A painted metal column slides up and down through the top of a robot's housing. Dust that settles on it must not be drawn in.

What surrounds this part:
- Column: 220 × 110 mm outside, corners R5. It travels 500 mm at 50 mm/s.
- Housing top: an opening 1.5 mm clear of the column all round.
- Groove in its underside: 2.5 mm deep, with its outer wall 5 mm from the column and corners R10.
- A flat metal ring with the same opening lies under the housing top, held by the same screws, and closes the groove.

It must touch the column all round and not scratch the paint. It is fitted while the column's top is still free. The robot works in dry rooms. One per robot, 100 a year.

Felt holds dust, runs dry and is kind to paint. A rubber lip would wipe harder, but would need a mould for this outline. The ring is laser-cut from sheet, so the outline costs nothing extra.

Its outside is 230 × 120 mm with R10 corners, and fills the groove. Its opening is 0.4 mm smaller than the column on every side, so the felt presses lightly all round.

The sheet is 3 mm thick and the groove 2.5 mm deep. The closing ring squeezes the felt by 0.5 mm, a sixth of its thickness, and that grips it without glue. Of its 5.4 mm width, 3.5 mm is clamped; the rest bridges the gap to the column. A closed ring has no joint where dust could pass, and is fitted over the column's top.

The model, in CadQuery:

```python
"""Wiper."""

import cadquery as cq

WIPER_T = 3
WIPER_W = 5
COLUMN_X = 110
COLUMN_Y = (16, 126)
SLEEVE_T = 2.5


def round_column(gap):
    return (
        cq.Workplane("XY")
        .center(0, (COLUMN_Y[0] + COLUMN_Y[1]) / 2)
        .rect(2 * (COLUMN_X + gap), COLUMN_Y[1] - COLUMN_Y[0] + 2 * gap)
        .extrude(WIPER_T)
        .edges("|Z")
        .fillet(2 * SLEEVE_T + gap)
    )


def make_wiper():
    squeeze = 0.4
    return round_column(WIPER_W).cut(round_column(-squeeze))


result = make_wiper()
```
